The front wall of a small sheet-metal box stands on tabs and could tip forward at the top. Something must hold it at each upper front corner. The wires inside pull the wall back against the box, so the load is only handling.

Datum: the vertical outer edge where side wall and front wall meet. Both outer faces are flat. An M3 screw passes through the side wall 15.5 behind the datum, into a thread inside, and is available for this part. A cone's base begins 9.5 in from the edge at a lower level, and the front should stay clear of clutter. Ten pieces a year, left and right alike. It should come off with one screw when the box is opened.

An angle that hooks round the corner does the job with the one screw available. The long leg lies on the side wall and the short leg laps the front wall by 8.5.

I make it in sintered PA12, which needs no tooling for ten a year. Both legs lie in the plane of the layers, so bending at the corner doesn't pull the layers apart. It is 2.5 thick and 8 high, with legs 25 and 11 long over the outside. The 3.4 hole sits 15.5 behind the corner, which leaves 7 of leg beyond it for a washer.

The piece is symmetrical about its mid-height, so turned over it fits the other corner.

The part in CadQuery (millimetres):

```python
"""Corner clip. Its origin is the box's corner: the long leg lies on the side wall and the short one holds the front wall."""

import cadquery as cq

CLEAR = {2.5: 2.9, 3: 3.4, 4: 4.5, 5: 5.5}
SLIDE_L = 160
SIDE_X = (12.5, 147.5)
SHEET = 3
LUG_T = 2.5
CLIP_L, CLIP_W, CLIP_H = 25, 11, 8

clip = (
    cq.Workplane("XY")
    .polyline(
        [
            (LUG_T - CLIP_L, -LUG_T),
            (LUG_T, -LUG_T),
            (LUG_T, CLIP_W - LUG_T),
            (0, CLIP_W - LUG_T),
            (0, 0),
            (LUG_T - CLIP_L, 0),
        ]
    )
    .close()
    .extrude(CLIP_H / 2, both=True)
    .faces("<Y")
    .workplane(origin=(SIDE_X[1] - SLIDE_L - SHEET, -LUG_T, 0))
    .hole(CLEAR[3], LUG_T)
)

result = clip
```
